Each arm of a four-armed drone has a landing leg beside it. Two of these brackets hold the leg, one on each side of it along the arm.

Measured from the arm's axis:
- The arm is a level 20 mm aluminium tube with a 1 mm wall. It may not be drilled here.
- The leg is an upright 10 mm tube, its axis 22 mm to the side.
- Two M3 bolts, parallel to the arm, pass through both brackets and the leg, 7.5 mm above and below the arm's axis. They are 30 mm long and their nuts 4 mm high.
- In a hard landing the leg pushes up with 125 N, shared by the two brackets. They must not turn on the arm.
- The legs' position is set at assembly.

80 pieces a year, used outdoors.

The arm can't be drilled, so friction must hold the landing load: 62.5 N at 22 mm, or 1.4 N·m a bracket. A slit ring does this. An M3 pinch screw at 1.5 kN presses the ring on the tube with roughly 3 kN. At a friction of 0.15 and 10 mm radius that holds about 4.5 N·m.

The bracket is one flat profile, milled from 6061 and reamed to 20.1 mm. The ring is 26 mm across, which leaves a wall of nearly 3 mm. The 1 mm slit and its ears lie opposite the leg, so the lug stays solid.

The lug is 24 mm high and leaves 2.9 mm of metal beyond each bolt hole. The bolts allow a thickness of 8 mm at most; 6 mm leaves 4 mm of thread beyond the nut.

The far ear is tapped, which saves a nut.

The part in CadQuery (millimetres):

```python
"""Leg bracket. A slit ring on the arm; two of them take the leg between their lugs.

Drawn lying flat: the arm's axis is z, the leg lies toward +x, and +y is up."""

import cadquery as cq

SIDES = (1, -1)
CLEAR = {2.5: 2.7, 3: 3.2, 4: 4.3}  # close clearance holes
SLIT = 1
CLAMP_CORNER = 2.2
SLIDE_FIT = 0.1  # a clamp's bore over its stock tube
ARM_D = 20
LEG_OFFSET = 22
LEG_BOLT = 7.5
BRACKET_T, BRACKET_RING, BRACKET_LUG, BRACKET_EAR, BRACKET_PINCH = 6, 26, 24, 12, 15.5


def pinch(at, width):
    """The holes of an M3 pinch screw across a slit: clear in the near ear, tapped in the far one."""
    x, y, z = at
    start = cq.Workplane("XZ", origin=(x, y + width / 2, z))
    return start.circle(CLEAR[3] / 2).extrude(width / 2).union(start.circle(3 / 2).extrude(width))


def leg_bracket_blank():
    ring = cq.Workplane("XY").cylinder(BRACKET_T, BRACKET_RING / 2)
    lug = cq.Workplane("XY").box(LEG_OFFSET + 6, BRACKET_LUG, BRACKET_T, centered=(False, True, True))
    ear = cq.Workplane("XY", origin=(-(BRACKET_PINCH + 5), 0, 0)).box(
        BRACKET_PINCH + 5, BRACKET_EAR, BRACKET_T, centered=(False, True, True)
    )
    return ring.union(lug).union(ear).edges("|Z").fillet(CLAMP_CORNER)


slit = cq.Workplane("XY", origin=(-BRACKET_RING, 0, 0)).box(
    BRACKET_RING, SLIT, 2 * BRACKET_T, centered=(False, True, True)
)

result = (
    leg_bracket_blank()
    .faces(">Z")
    .workplane(origin=(0, 0, 0))
    .hole(ARM_D + SLIDE_FIT)
    .pushPoints([(LEG_OFFSET, side * LEG_BOLT) for side in SIDES])
    .hole(CLEAR[3])
    .cut(pinch((-BRACKET_PINCH, 0, 0), BRACKET_EAR))
    .cut(slit)
)
```
